- One of two equal wedge jaws, facing each other, that grip a racquet string harder the more it pulls.
- Datum: the jaw's front end, toward the pull, and the string's surface, with a 1.3 mm string gripped.
- Behind it a flat needle cage (32 x 10 mm, seven needles of 2 x 6.8 mm) rolls on a plane at 8° to the string, 3 mm from the string at the front end and widening backward.
- Motion along that plane: 4 mm forward, 4.5 mm back.
- Channel: 10.2 mm high, with its end wall at 58 mm. A 4 mm spring, 24 mm long as fitted, pushes forward from that wall.
- The user draws the jaw back with a thumb, through a notch in the lid centred at 28 mm.
- The string is pressed in from above.
- Load: 200 N along the string. 2,000 a year.

On an 8° wedge, 200 N of pull becomes 200 / tan 8° = 1,420 N across the string. Seven needles share it at 30 N/mm, which on 2 mm needles means about 1,050 MPa of contact pressure. The jaw is therefore alloy steel 42CrMo4, milled, hardened and ground. To hold, the face needs a friction of at least 0.14, so its nickel plating carries diamond grit.

The jaw is 48 mm long, so the needles stay on its back over the whole travel, and 9.8 mm high, which leaves 0.4 mm in the channel.

A 4.3 mm pocket, 14 mm deep, takes the spring; with the 10 mm behind the jaw that makes its 24 mm. A 3 mm cross hole at 28 mm holds a thumb pin.

The face's edges are bevelled over 1.6 mm of height, which leads the string in. Bevels above and below, and a hole right through, let the same piece serve on either side.

The model, in CadQuery:

```python
"""Gripper jaw. A wedge that rolls on its back, sprung shut, with a bevel that leads the string in. Its face y = 0 has diamond grit in its nickel, drawn smooth"""

from math import cos, radians, sin, tan
import cadquery as cq

WEDGE = 8
JAW_L = 48
JAW_W = 3
JAW_H = 9.8
JAW_POCKET, JAW_BEVEL, THUMB_PIN = (3.7, 14), (1.6, 60), (28, 3.4)


def polar(r, angle, about=(0, 0)):
    return about[0] + r * cos(radians(angle)), about[1] + r * sin(radians(angle))


side = [(0, 0), (JAW_L, 0), (JAW_L, JAW_W + JAW_L * tan(radians(WEDGE))), (0, JAW_W)]
high, angle = JAW_BEVEL
root = (0, JAW_H / 2 - high)
bevel = (
    cq.Workplane("YZ")
    .polyline([root, polar(2 * high, angle, root), (0, JAW_H)])
    .close()
    .extrude(JAW_L)
)
pocket = (
    cq.Workplane("YZ", origin=(JAW_L, 0, 0))
    .moveTo(JAW_POCKET[0], 0)
    .circle(4.3 / 2)
    .extrude(-JAW_POCKET[1])
)
thumb_pin = cq.Workplane("XY").moveTo(*THUMB_PIN).circle(3 / 2).extrude(JAW_H, both=True)

jaw = (
    cq.Workplane("XY")
    .polyline(side)
    .close()
    .extrude(JAW_H / 2, both=True)
    .edges("|Z")
    .fillet(0.8)
    .cut(bevel)
    .cut(bevel.mirror("XY"))
    .cut(pocket)
    .cut(thumb_pin)
)

result = jaw
```
